Eight short legs, with two more in front, carry the welded bed of a laser cutter, which is stress-relieved after welding, and with poor levelling one of them may have to bear 15.5 kN. Each fills the height from a 170 x 120 mm sole plate, whose top is 60 mm above the shop floor, to the underside of the bed at 192 mm. On one side of the machine the legs also hold a cable tray's arms, each by two 9 mm holes one above the other, 95 and 160 mm above the floor, in an 8 mm thick foot whose lower edge is at 72 mm, and someone stepping on the tray may load an arm with 1000 N at 270 mm from the leg. Plan for 960 a year.

At 132 mm tall the leg cannot buckle, so its section follows from the welds and the tray arm. I take S235 tube of 150 x 100 x 8 mm, sawn square. It leaves 10 mm of sole plate all round for the weld. Its 3580 mm² carry 15.5 kN at 4.3 MPa.

The 8 mm wall is there for the threads. A step on the tray tips the arm with 270 N m about its lower edge, and the upper screw takes most of that, roughly 3 kN. An M8 thread gets one diameter of depth in this wall, so no nut is needed inside a tube that will be closed.

The two holes are tapped before welding, in the middle of a 150 mm face. All eight legs have them, though only one side carries arms: that keeps a single part, and the holes let the air out when the closed tube is heated for stress relief.

The part in build123d (millimetres):

```python
"""Bed leg."""

from build123d import *

PLATE = 12
WALL_Z = (204, 740)
BED_Z = WALL_Z[0] - PLATE
HEAVY_WALL = 8
LEG_Y = (940, 1040)
SOLE_Z = (48, 60)
ARM_T = 8
X, Y, Z = Vector(1, 0, 0), Vector(0, 1, 0), Vector(0, 0, 1)
ADD, CUT = Mode.ADD, Mode.SUBTRACT


def frame(origin, z_dir, x_dir=None):
    return Location(Plane(origin=origin, x_dir=x_dir, z_dir=z_dir))


def seats(way, points):
    """Places on a face that looks toward way: where a screw's head bears, or a hole begins."""
    return [frame(p, way) for p in points]


def within(outer, inner):
    return [a * b for a in outer for b in inner]


def about(middle, size):
    return (middle - size / 2, middle + size / 2)


ARM_SEATS = seats(Y, [(0, LEG_Y[1] + ARM_T, z) for z in (95, 160)])


def rod(places, d, span, mode=ADD):
    with Locations(*within(places, [Pos(0, 0, sum(span) / 2)])):
        Cylinder(d / 2, abs(span[1] - span[0]), mode=mode)


def drill(places, d, depth):
    rod(places, d, (-depth, 0), CUT)


def plane_at(axis, at):
    """The sketch plane across an axis; its coordinates are (y, z), (x, z) or (x, y)."""
    return Plane.YZ.offset(at) if axis == X else Plane.XZ.offset(-at) if axis == Y else Plane.XY.offset(at)


def prism(axis, points, span, mode=ADD):
    """An outline extruded along an axis; a third number rounds that corner."""
    turn = sum(a[0] * b[1] - a[1] * b[0] for a, b in zip(points, [*points[1:], points[0]]))
    with BuildSketch(plane_at(axis, span[0])) as outline:
        Polygon(*[p[:2] for p in (points if turn > 0 else points[::-1])], align=None)
        for u, v, radius in (p for p in points if len(p) == 3):
            fillet(outline.vertices().sort_by_distance((u, v, 0))[0], radius)
    extrude(outline.sketch, amount=span[1] - span[0], dir=axis, mode=mode)


def oblong(us, vs, *radius):
    return [(us[0], vs[0], *radius), (us[1], vs[0], *radius), (us[1], vs[1], *radius), (us[0], vs[1], *radius)]


def tube(axis, us, vs, span, wall):
    """A hollow section to EN 10219."""
    prism(axis, oblong(us, vs, 2 * wall), span)
    prism(axis, oblong((us[0] + wall, us[1] - wall), (vs[0] + wall, vs[1] - wall), wall), span, CUT)


with BuildPart() as leg:
    tube(Z, about(0, 150), LEG_Y, (SOLE_Z[1], BED_Z), HEAVY_WALL)
    drill(ARM_SEATS, 8, ARM_T + HEAVY_WALL)

result = leg.part
```
